We need the top piece of a desk lamp's upright, by which the lamp is picked up and carried. It screws onto a rod end with 10 mm of M6 × 1 above a 9.9 mm shoulder; that shoulder is 491.5 mm over the desk, and the lamp may not exceed 650 mm. It also stops a sliding sleeve with a 10 mm bore, chamfered to 10.8 mm, from coming off the rod. The lamp weighs 2.7 kg; allow 30 N upwards. Fingers must go through it comfortably, and it should look like period brassware. Volume is 1,200 a year.

A closed loop growing out of a small ball can't be turned from bar, and bending and brazing 1,200 of them is slow handwork. It is investment cast in brass CC754S instead. The whole loop lies in one plane, so a simple two-part wax die opens along it.

The loop is 4.4 mm thick and about 51 mm wide. It leaves an opening some 41 mm wide and 26 mm high above the ball, enough for a finger or two. The top comes 58.6 mm above the rod's shoulder.

The foot is 14 mm across, wider than the sleeve's chamfered bore, so it stops the sleeve. It is tapped M6 for 12 mm, and drilled 15 mm deep to give the tap room. The 19.3 mm ball stands on a waist of only 10.8 mm, which freezes first, so the ball is fed by its own riser, cut off and linished flush.

The part in CadQuery (millimetres):

```python
"""Finial."""

import math

import cadquery as cq

TOP_M, TOP_P, TOP_L = 6, 1, 10  # upper thread
FINIAL = [(7, 0), (7, 1), (6.2, 2.8, -5), (5.8, 3.8, 0.7), (5.6, 8.5, -9), (6.2, 11, 1.6), (6.8, 13, -4), (4, 28.5, 9.5)]
FINIAL_TAP, FINIAL_DRILL = TOP_L + 2, TOP_L + 5
LOOP_D = 4.4
LOOP_ROOT, LOOP_BELLY, LOOP_SHOULDER, LOOP_BELLY_R = (5, 20), (20, 22), (23, 39), 14
LOOP_FLANK, LOOP_APEX, LOOP_FLANK_R, LOOP_CROWN_R = (17, 43.5), 63.5, 15, 13
LOOP_COLLAR_D, LOOP_COLLAR_L, LOOP_COLLAR_X, LOOP_COLLAR_Z = 7, 3, 9, 21


def turned(points):
    """The solid inside a turned outline, about z."""
    profile = cq.Workplane("XZ").moveTo(0, points[0][1]).lineTo(*points[0])
    for point in points[1:]:
        if len(point) == 3:
            profile = profile.radiusArc(point[:2], -point[2])
        else:
            profile = profile.lineTo(*point)
    return profile.lineTo(0, points[-1][1]).close().revolve(360, (0, 0), (0, 1))


def rounded_path(points, radii):
    """An open path in XZ, with a radius at each inner corner (0 keeps it sharp)."""
    path = cq.Workplane("XZ").moveTo(*points[0])
    for before, corner, after, radius in zip(points, points[1:], points[2:], radii):
        if radius == 0:
            path = path.lineTo(*corner)
            continue
        tip = cq.Vector(*corner)
        back = (cq.Vector(*before) - tip).normalized()
        ahead = (cq.Vector(*after) - tip).normalized()
        half = back.getAngle(ahead) / 2
        setback = radius / math.tan(half)
        start, end = tip + back * setback, tip + ahead * setback
        middle = tip + (back + ahead).normalized() * (radius / math.sin(half) - radius)
        path = path.lineTo(start.x, start.y).threePointArc((middle.x, middle.y), (end.x, end.y))
    return path.lineTo(*points[-1]).wire()


def finial_casting():
    right = [LOOP_ROOT, LOOP_BELLY, LOOP_SHOULDER, LOOP_FLANK]
    left = [(-x, z) for x, z in reversed(right)]
    radii = [LOOP_BELLY_R, 0, LOOP_FLANK_R]
    path = rounded_path([*right, (0, LOOP_APEX), *left], [*radii, LOOP_CROWN_R, *reversed(radii)])
    start = cq.Plane(
        origin=(LOOP_ROOT[0], 0, LOOP_ROOT[1]),
        xDir=(0, 1, 0),
        normal=(LOOP_BELLY[0] - LOOP_ROOT[0], 0, LOOP_BELLY[1] - LOOP_ROOT[1]),
    )
    loop = cq.Workplane(start).circle(LOOP_D / 2).sweep(path, transition="right")
    casting = turned(FINIAL).union(loop)
    for side in (-1, 1):
        collar = (
            cq.Workplane("YZ", origin=(side * LOOP_COLLAR_X, 0, LOOP_COLLAR_Z))
            .circle(LOOP_COLLAR_D / 2)
            .extrude(LOOP_COLLAR_L / 2, both=True)
        )
        casting = casting.union(collar)
    return casting


result = (
    finial_casting()
    .cut(cq.Workplane("XY").circle(TOP_M / 2).extrude(FINIAL_TAP))
    .cut(cq.Workplane("XY").circle((TOP_M - TOP_P) / 2).extrude(FINIAL_DRILL))
)
```
